Hot refrigerant gas leaves a compressor on rubber mounts and enters a condenser that is screwed down. Design the line between them.

Datum: the mouth of the compressor's socket.

- Both sockets look up, are 10 mm deep and take a 6.35 mm tube.
- The condenser's mouth is 206 mm to the left, 22 mm higher, and level front to back.
- The compressor can move 1 mm in any direction, over and over, for the unit's life.
- Pressure reaches 25 bar.
- The joints are brazed.
- There is free room up to 65 mm above the datum and 90 mm behind it.
- The line is fitted from above with both units in place.

200 are needed a year.

The pressure is easy and the movement is not. In soft copper tube, 6.35 mm with a 0.8 mm wall, 25 bar gives 2.5 × 6.35 / (2 × 0.8) = 10 MPa. A short bridge between the sockets would be stiff, so the line takes a detour that can flex.

It rises 52 mm above the datum, runs 83 mm back, crosses 206 mm to the left, returns 83 mm and drops into the condenser. The legs lie in three directions, so some of them bend whichever way the compressor moves. I estimate 37 MPa for 1 mm of movement, against about 65 MPa that soft copper bears for good; this is still to be tested.

All four bends have a 15 mm radius, so one tool forms them. Both ends finish in straight vertical legs that enter the sockets by their full 10 mm, and the line simply lowers into place.

The model, in CadQuery:

```python
"""Discharge line. Its origin is the tube's end in the compressor's socket, 10 mm below the mouth; x points right, y back and z up."""

import cadquery as cq

LIQUID = (6.35, 0.8, 15)
SOCKET = 10
DISCHARGE = (16, 465, 252)
LINE_X = -190
COND_IN = 274
DISCHARGE_Y = 548
DISCHARGE_TOP = 304
DISCHARGE_RUN = [(*DISCHARGE[:2], DISCHARGE[2] - SOCKET), (*DISCHARGE[:2], DISCHARGE_TOP), (DISCHARGE[0], DISCHARGE_Y, DISCHARGE_TOP),
                 (LINE_X, DISCHARGE_Y, DISCHARGE_TOP), (LINE_X, DISCHARGE[1], DISCHARGE_TOP), (LINE_X, DISCHARGE[1], COND_IN - SOCKET)]


def tube(run, d, wall, radius):
    """A tube with square bends, solid if it has no wall, with its origin at the first point of its run."""
    points = [cq.Vector(*p) - cq.Vector(*run[0]) for p in run]
    edges = []
    start = points[0]
    for before, corner, after in zip(points, points[1:], points[2:]):
        along = (corner - before).normalized()
        bend_start = corner - along * radius
        bend_end = corner + (after - corner).normalized() * radius
        edges.append(cq.Edge.makeLine(start, bend_start))
        edges.append(cq.Edge.makeTangentArc(bend_start, along, bend_end))
        start = bend_end
    edges.append(cq.Edge.makeLine(start, points[-1]))
    path = cq.Wire.assembleEdges(edges)

    profile = cq.Workplane(cq.Plane((0, 0, 0), normal=points[1])).circle(d / 2)
    if wall:
        profile = profile.circle(d / 2 - wall)
    return profile.sweep(path)


result = tube(DISCHARGE_RUN, *LIQUID)
```
